Two heating coils take their positive feed from this piece, 20 A in all. It stands in an atomizer's liquid well. The axis is x = 0, and z = 0 is the deck's underside.

- An M2.5 x 0.45 pin comes up the axis to z 6.8 and pulls the piece down.
- It stands on an insulator at z 3.8, with a socket 2.36 x 3.56 mm, corners R0.78, 2.1 deep, centred at x 4.5.
- The negative post is at x −3.2 up to z 8.4, then slopes at 45° to x −0.3. Keep 0.4 mm clear.
- It enters 2.4 mm further out in x, then slides in. The well is 18.2 mm across up to z 10.2.
- M2.5 x 4 set screws grip leads of 0.8 to 2 mm at x 2.3 (floor z 11.3) and x 6.3 (floor z 10.3).
- 50 N sideways at the top, any direction.
- Cap bore 21 mm, and 17.6 mm from z 16.1 up, with a 0.7 mm chamfer at the step; keep 1 mm clear.
- Yearly need: 10,000.

One outline through a constant thickness lets this be milled from 4 mm flat bar. 304 takes the load and the liquid, and gold plating keeps the contacts clean.

The foot runs from x −2.6 to 6.2 and is 3 mm thick, which gives the pin about six threads. Below it a tenon, 2.4 x 3.6 x 2 mm, is 0.04 mm tight in the socket and stops the post turning about the pin.

The stem ends at x 6.2. Shifted out by 2.4 mm, its corner lies 8.8 mm from the axis, inside the well's 9.1. At 3 x 4 mm it sees 50 x 8.2 / 6 = 68 MPa. The tenon's strength and grip against tipping are still to be tested.

Tower tops lie 5 mm above the lead floors: 0.2 sunk, 4 of screw, 0.8 of lead. The windows, 2.8 x 2.5 mm, pass a 2 mm lead and leave walls of 0.6 mm.

The part in CadQuery (millimetres):

```python
"""Positive post."""

import cadquery as cq

EDGE = 0.2                            # broken edges
FLOOR_Z = 3
POST_T, SLIT, TOWER = 4, 0.6, 4
INNER_Z, OUTER_Z = 16.3, 15.3
POST_X0 = SLIT / 2
POST_X1, POST_X2 = POST_X0 + TOWER, POST_X0 + 2 * TOWER
TOWERS = ((POST_X0 + TOWER / 2, INNER_Z), (POST_X1 + TOWER / 2, OUTER_Z))
WINDOW_W, WINDOW_H = 2.8, 2.5                # round-ended, as the cutter leaves them
STEM_X0, STEM_Z = 3.2, 8.4                   # from here the inner tower overhangs at 45 degrees
HAUNCH_Z = STEM_Z + STEM_X0 - POST_X0
STEM_X1, ROOT_R = 6.2, 1.1                   # the positive post's stem, clear of the well's wall
FOOT_X, FOOT_TOP = SLIT - STEM_X0, 6.8       # its foot, which reaches under the negative post
SCREW_D = 2.5
SCREW_L = 4
SINK_D, SCREW_SUNK = 2.9, 0.2
WIRE_D = 0.8
WINDOW_DROP = SCREW_SUNK + SCREW_L + WIRE_D  # tower's top to window's floor
WINDOWS = [(x, z - WINDOW_DROP + WINDOW_H / 2) for x, z in TOWERS]
WALL = 0.8
TENON_X, TENON_L, TENON_W, TENON_R, TENON_H = 4.5, 2.4, 3.6, 0.8, 2
FOOT_Z = FLOOR_Z + WALL

# The side view: foot, stem and two towers
positive = (
    cq.Workplane("XZ")
    .polyline([
        (STEM_X0, STEM_Z), (STEM_X0, FOOT_TOP), (FOOT_X, FOOT_TOP), (FOOT_X, FOOT_Z), (STEM_X1, FOOT_Z),
        (STEM_X1, STEM_Z), (POST_X2, STEM_Z + POST_X2 - STEM_X1), (POST_X2, OUTER_Z), (POST_X1, OUTER_Z),
        (POST_X1, INNER_Z), (POST_X0, INNER_Z), (POST_X0, HAUNCH_Z),
    ])
    .close()
    .extrude(POST_T / 2, both=True)
)

# The stem's roots
positive = (
    positive.edges("|Y")
    .edges(cq.selectors.BoxSelector((STEM_X0 - 0.1, -1, FOOT_TOP - 0.1), (STEM_X1 + 0.1, 1, STEM_Z + 0.1)))
    .fillet(ROOT_R)
)

windows = cq.Workplane("XZ").pushPoints(WINDOWS).slot2D(WINDOW_W, WINDOW_H).extrude(POST_T, both=True)
positive = positive.cut(windows)

for x, z in TOWERS:
    positive = (
        positive.copyWorkplane(cq.Workplane("XY", origin=(x, 0, z)))
        .cskHole(SCREW_D, SINK_D, 90, depth=WINDOW_DROP - WINDOW_H / 2)
    )

# The positive post's tenon
tenon = (
    cq.Workplane("XY", origin=(TENON_X, 0, FOOT_Z - TENON_H))
    .rect(TENON_L, TENON_W)
    .extrude(TENON_H)
    .edges("|Z")
    .fillet(TENON_R)
    .faces("<Z")
    .edges()
    .chamfer(EDGE)
)
positive = positive.union(tenon)

# The foot's screw hole, sunk from below
positive = (
    positive.copyWorkplane(cq.Workplane("YX", origin=(0, 0, FOOT_Z)))
    .cskHole(SCREW_D, SINK_D, 90, depth=FOOT_TOP - FOOT_Z)
)

result = positive
```
